Job: pass a servo's torque from a brass wheel to the output gear, while turning on a fixed pin. Datum: the end face on the wheel's side, z = 0.
- Pin: hardened and ground, 1.98 mm, greased.
- Brass wheel: 36 teeth, 15.1 across, 2.6 thick from z = 0, with a 5 mm bore. The joint must carry the full torque for life.
- Output gear: brass, 33 teeth, module 0.5, 20 degrees, shift 0.12, axis 11 mm away, toothed from z = 3.2 to 8.0. Reduction 3.3:1.
- End stops: a brass face at z = -0.2, another gear's end at 8.1.
- Torque: 0.82 N m at stall, friction included, 0.27 in normal work, about 250 rpm.
- Reamers start at 2 mm.
- Yearly need: 100,000.

A ratio of 3.3 against 33 teeth means ten teeth, and ten teeth have thin roots. A profile shift of 0.42 removes the undercut and makes the gear fit the 11 mm centres. With all the friction counted in, the tooth force at stall is at most 0.82 N m / 2.56 mm = 320 N. Over the 4.8 mm face, with a form factor of 0.35, that bends the roots with 380 MPa. Brass would yield, so the pinion is 42CrMo4, hardened and blackened.

It is turned, hobbed through from end to end, and reamed 2.03 mm before hardening. That starts with 0.05 mm of play on the pin, because hardening and pressing take some of it. The root circle is 4.17 mm, so more than 1 mm of steel stands round the bore.

Over the first 2.6 mm the teeth are turned down to stubs 5.07 mm across. Pressed into the wheel's 5 mm bore, they bite into the brass and carry torque by shape as well as by grip. The full teeth above form the shoulder that the wheel seats on. The length of 8.05 covers the whole output face.

The model, in build123d:

```python
"""Third pinion."""

import math
from collections import namedtuple
from build123d import *

Gear = namedtuple("Gear", "module teeth shift tip_d backlash pressure_angle", defaults=(0.025, 20))
THIRD_PINION = Gear(0.5, 10, 0.42, 6.35)
PIN_BORE_D = 2.03  # as reamed: hardened and pressed into their wheels, the pinions keep 0.03 of play or more
PRESS = 0.07
EDGE = 0.15
THIRD_WHEEL_T, THIRD_PINION_L, THIRD_SEAT_D = 2.6, 8.05, 5


def level(z):
    return Plane.XY.offset(z)


def polar(r, angle):
    return r * math.cos(angle), r * math.sin(angle)


def root_d(gear):
    return gear.module * (gear.teeth - 2.5 + 2 * gear.shift)


def flank(gear):
    """Radius and half angle of a tooth, from root to tip, along its involute."""
    pressure = math.radians(gear.pressure_angle)
    pitch_r = gear.module * gear.teeth / 2
    base_r, root_r, tip_r = pitch_r * math.cos(pressure), root_d(gear) / 2, gear.tip_d / 2
    thickness = gear.module * (math.pi / 2 + 2 * gear.shift * math.tan(pressure)) - gear.backlash

    def half_angle(r):
        roll = math.acos(min(base_r / r, 1))
        return thickness / (2 * pitch_r) + math.tan(pressure) - pressure - math.tan(roll) + roll

    start_r = base_r if base_r > root_r + 0.05 else root_r
    return [(r, half_angle(r)) for r in sorted({root_r, start_r, (start_r + tip_r) / 2, tip_r})]


def teeth_sketch(gear, z=0):
    """The toothed outline, with one tooth on +x."""
    side, pitch = flank(gear), 2 * math.pi / gear.teeth
    with BuildSketch(level(z)) as outline:
        with BuildLine():
            for k in range(gear.teeth):
                rising, falling = ([polar(r, k * pitch + way * half) for r, half in side] for way in (-1, 1))
                for points in (rising, falling):
                    ThreePointArc(*points[-3:])
                    if len(points) > 3:
                        Line(*points[:2])
                ThreePointArc(rising[-1], polar(side[-1][0], k * pitch), falling[-1])
                ThreePointArc(falling[0], polar(side[0][0], (k + 0.5) * pitch), polar(side[0][0], (k + 1) * pitch - side[0][1]))
        make_face()
    return outline.sketch


def section_sketch(points, plane=Plane.XZ):
    """A closed outline through points of a plane."""
    with BuildSketch(plane) as section:
        with BuildLine():
            Polyline(*points, close=True)
        make_face()
    return section.sketch


gear = THIRD_PINION
length = THIRD_PINION_L
bore_d = PIN_BORE_D
seat_d = THIRD_SEAT_D
stub_l = THIRD_WHEEL_T

tip, stub = gear.tip_d / 2, ((seat_d or 0) + PRESS) / 2
foot = [(stub - EDGE, 0), (stub, EDGE), (stub, stub_l), (tip, stub_l)] if seat_d else [(tip - EDGE, 0), (tip, EDGE)]
with BuildPart() as part:
    extrude(teeth_sketch(gear._replace(tip_d=gear.tip_d + 0.02)), amount=length)
    revolve(section_sketch([(bore_d / 2, 0), *foot, (tip, length - EDGE), (tip - EDGE, length), (bore_d / 2, length)]), Axis.Z, mode=Mode.INTERSECT)

result = part.part
```
